- Hangs one side of an upright vacuum pump from two M8 studs; a second hanger holds another side.
- Pump's top flange: 228.6 mm in diameter. The part lies against its underside on two M16 bolts, 72.9 mm apart. The line through them passes 88 mm from the pump's axis.
- Studs: level, 26 mm apart, centred on that bolt line. They stand on an upright plate square to the line, beyond one of the bolts, which the user places to our drawing. The plate's top stays below the flange, which overhangs it.
- The pump must lift off the studs without taking them out.
- Below the flange is the pump's barrel, 114.3 mm in diameter.
- Worst load: all 278 N of the pump on this hanger alone. Nuts on the studs resist tipping.
- Number needed: 200 a year.

The bolts and studs lie on one line, so the ear is a straight strip under the flange with its end folded down. It is laser-cut and bent from 5 mm S235.

- **Width 50 mm.** The strip's inner edge is 88 - 25 = 63 mm from the axis, 5.9 mm clear of the barrel. At 60 mm wide it would clear by less than 1 mm.
- **Strength.** Along the strip, the foot's middle is 90.5 mm from the pump's axis. With all 278 N on that axis and the nuts holding the foot to the plate, the 32 x 5 mm left beside the two slots sees 25 N·m / 133 mm³ = 189 MPa, against a yield of 235 MPa. Twist from tipping is still to be tested.
- **Slots.** They are 9 mm wide for M8 and 35 mm deep, and open downward, so the pump drops onto the studs. The metal between them is 17 mm wide.
- **Two bolt holes.** Together they keep the strip from swinging round a single bolt.

CAD program (OpenSCAD, mm):

```openscad
// Narrow ear, drawn upside down: z = 0 lies against the flange's underside, and z points down in use.
// x runs along the bolt line, from midway between the two bolts.

$fn = 96;

INLET_ASA = [228.6, 190.5, 8, 19, 152];  // 4 inch ASA
BOLT_Y = INLET_ASA[1] / 2 * sin(180 / INLET_ASA[2]);
EAR_T = 5;
EAR_R = 6;
EAR_FOOT = 80;
EAR_SLOT = 35;
EAR_HOLE = 18;
eps = 0.01;

function arc(centre, r, from, to, steps = $fn / 4) =
    [for (i = [0:steps])
        let (a = from + (to - from) * i / steps)
        centre + r * [cos(a), sin(a)]];

module side(back, reach) {
    bend = [reach - EAR_T - EAR_R, EAR_T + EAR_R];
    polygon(concat(
        [[back, 0]],
        arc(bend, EAR_R + EAR_T, -90, 0),
        [[reach, EAR_FOOT], [reach - EAR_T, EAR_FOOT]],
        arc(bend, EAR_R, 0, -90),
        [[back, EAR_T]]
    ));
}

module ear(width, back, reach, pitch, slot, holes) {
    difference() {
        rotate([90, 0, 0])
            linear_extrude(width, center = true)
                side(back, reach);

        for (p = holes)
            translate([p[0], p[1], -eps])
                cylinder(d = EAR_HOLE, h = EAR_T + 2 * eps);

        // slots, open at the foot's free end, which points down in use
        translate([reach - EAR_T - eps, 0, 0])
            rotate([90, 0, 90])
                linear_extrude(EAR_T + 2 * eps)
                    for (y = [-pitch / 2, pitch / 2])
                        hull()
                            for (z = [-1, 1])
                                translate([y, EAR_FOOT + z * (EAR_SLOT - slot / 2)])
                                    circle(d = slot);
    }
}

module narrow_ear() {
    ear(width = 50, back = -62, reach = 93, pitch = 26, slot = 9,
        holes = [[-BOLT_Y, 0], [BOLT_Y, 0]]);
}

narrow_ear();
```
